This is the lowest deck of a small quadcopter frame. It closes the clamp round four arms from below and carries the two sides of a camera cage at the nose.

Datum: centre of the board stack, x toward the tail, sizes in mm.
- Arms lie on its upper face. M3 screws from below locate them at (-28, ±13.5), (25, ±13.5), (0, ±19) and (±15.25, ±15.25).
- M2 screws may pass at (±10, ±10).
- Cage sides, 5.5 thick, stand at y = ±12.8, each on two M3 screws at x = -77.5 and -71.
- The ground lies 6 below that upper face; the screw heads, 1.65 high, must clear it.
- Each arm's inner end presses down with about 55 N.
- Outdoor use in dry weather, with crashes. Electronics are close by.
- Light and cheap; 500 a year.

The plate must be flat, light and cheap, and shouldn't conduct near electronics. Phenolic laminate, 2.5 mm thick, does this. With screw heads below, it leaves 1.85 mm to the ground.

It is routed, which needs no press tool for 500 a year. Everything is cut through the sheet, and only the underside's edges and hole mouths are broken, so one setting with that face up is enough.

The ten holes that locate the arms are 3.1 mm, close on an M3 screw, because their play becomes play at the arms' ends. The four under the cage sides are 3.2 mm, since nothing there needs to be as exact.

Toward the nose the plate narrows to 25.4 mm and ends in a fork. Its two tines, 6.8 mm wide, carry the cage sides and leave the space between them open. A diamond in the middle and small openings in the nose take out material away from the screws.

CAD program (FreeCAD, mm):

```python
"""Bottom plate."""

import math

import FreeCAD as App
import Part
from FreeCAD import Vector

M3_CLEAR = 3.2
M2_CLEAR = 2.2
M3_CLOSE = 3.1  # for the screws that locate the arms
EDGE_BREAK = 0.3
LEAD_IN = 0.3  # at the mouths of the round holes
BOTTOM_T = 2.5
STACK, SMALL_STACK = 30.5, 20.0  # standard 30.5 x 30.5 (M3) and 20 x 20 (M2) board patterns
CAGE_TOP = (-69.5, 12.8)
FRONT_POST = (-28.0, 13.5)
MIDDLE_POST = (25.0, 13.5)
FOOT_X = (-8.0, -1.5)  # from the cage's top screw
CAGE_FEET = [(CAGE_TOP[0] + x, CAGE_TOP[1]) for x in FOOT_X]
SEAM_SCREW = (0.0, 19.0)  # lies half in each of two arm roots, and keys them together
STACK_SCREWS = [(-STACK / 2, STACK / 2), (STACK / 2, STACK / 2)]
SMALL_STACK_SCREWS = [(-SMALL_STACK / 2, SMALL_STACK / 2), (SMALL_STACK / 2, SMALL_STACK / 2)]
ARCH_Y, FRONT_ARCH_R, REAR_ARCH_R = 24.3, 19.0, 23.0
DIAMOND_X, DIAMOND_Y = 7.0, 9.5
HORNS = [(-14.3, 29.0, 2), (-7.5, ARCH_Y, FRONT_ARCH_R), (8.0, ARCH_Y, REAR_ARCH_R), (16.0, 29.0, 2)]
SET_BACK = 1.2  # its arches lie behind those of the arms
BOTTOM_HALF = [(-67.0, 9.0, 2), (-81.5, 9.0, 1.5), (-81.5, 15.8, 2.5), (-66.5, 15.8, 5), (-62.5, 12.7, 5), (-34.0, 12.7, 4),
               (-30.5, 17.2, 4), *[(x, y - SET_BACK, r) for x, y, r in HORNS], (28.7, 19.5, 3), (29.2, 8.0, 3), (27.0, 3.0, 3)]
NOSE_WINDOW = [(-55.0, 3.6, 0.8), (-43.4, 3.6, 0.8), (-49.5, 9.6, 0.8)]
NOSE_SLOT_X, NOSE_SLOT = -53.5, (11.0, 1.6)
NOSE_HOLE = (-59.3, 9.0)


def both_sides(places):
    """Each place and its mirror image in y, the left one first."""
    return [(x, side * y) for x, y in places for side in (-1, 1)]


def whole(half):
    """A symmetric outline from the corners of its half at +y."""
    return half + [(x, -y, r) for x, y, r in reversed(half)]


def outline(corners):
    """A face from corners (x, y, radius), which may run either way round."""
    points = [Vector(x, y, 0) for x, y, r in corners]
    arcs = []
    for i, point in enumerate(points):
        radius = corners[i][2]
        back = (points[i - 1] - point).normalize()
        ahead = (points[(i + 1) % len(points)] - point).normalize()
        inward = (back + ahead).normalize()
        half_angle = back.getAngle(ahead) / 2
        setback = radius / math.tan(half_angle)
        middle = point + inward * (radius / math.sin(half_angle) - radius)
        arcs.append((point + back * setback, middle, point + ahead * setback))
    edges = []
    for i, arc in enumerate(arcs):
        edges.append(Part.Arc(*arc).toShape())
        edges.append(Part.LineSegment(arc[2], arcs[(i + 1) % len(arcs)][0]).toShape())
    return Part.Face(Part.Wire(edges))


def slot(x, length, width):
    """A face with round ends, lying along x and centred on (x, 0)."""
    r = width / 2
    left, right = x - length / 2, x + length / 2
    return Part.Face(Part.Wire([
        Part.LineSegment(Vector(left + r, -r, 0), Vector(right - r, -r, 0)).toShape(),
        Part.Arc(Vector(right - r, -r, 0), Vector(right, 0, 0), Vector(right - r, r, 0)).toShape(),
        Part.LineSegment(Vector(right - r, r, 0), Vector(left + r, r, 0)).toShape(),
        Part.Arc(Vector(left + r, r, 0), Vector(left, 0, 0), Vector(left + r, -r, 0)).toShape(),
    ]))


def holes(places, diameter):
    """Cylinders through the plate."""
    return [Part.makeCylinder(diameter / 2, BOTTOM_T, Vector(x, y, 0)) for x, y in places]


def lowest_face(part):
    return min(part.Faces, key=lambda face: face.CenterOfMass.z)


def break_edges(part, size=EDGE_BREAK):
    """Chamfers the outline of a plate's lowest face."""
    return part.makeChamfer(size, lowest_face(part).OuterWire.Edges)


def lead_in(part):
    """Chamfers the round holes in a piece's lowest face."""
    return part.makeChamfer(LEAD_IN, [wire.Edges[0] for wire in lowest_face(part).Wires if len(wire.Edges) == 1])


part = outline(whole(BOTTOM_HALF)).extrude(Vector(0, 0, BOTTOM_T))
part = break_edges(part)

windows = [
    outline(NOSE_WINDOW),
    outline([(x, -y, r) for x, y, r in NOSE_WINDOW]),
    outline([(-DIAMOND_X, 0, 1.2), (0, DIAMOND_Y, 1.2), (DIAMOND_X, 0, 1.2), (0, -DIAMOND_Y, 1.2)]),
    slot(NOSE_SLOT_X, *NOSE_SLOT),
]
cutters = [window.extrude(Vector(0, 0, BOTTOM_T)) for window in windows]
cutters += holes(both_sides([FRONT_POST, MIDDLE_POST, SEAM_SCREW, *STACK_SCREWS]), M3_CLOSE)
cutters += holes(both_sides(CAGE_FEET), M3_CLEAR)
cutters += holes(both_sides([NOSE_HOLE]), M2_CLEAR)
cutters += holes(both_sides(SMALL_STACK_SCREWS), M2_CLEAR)
part = part.cut(cutters)
part = lead_in(part)

result = part
Part.show(result)
```
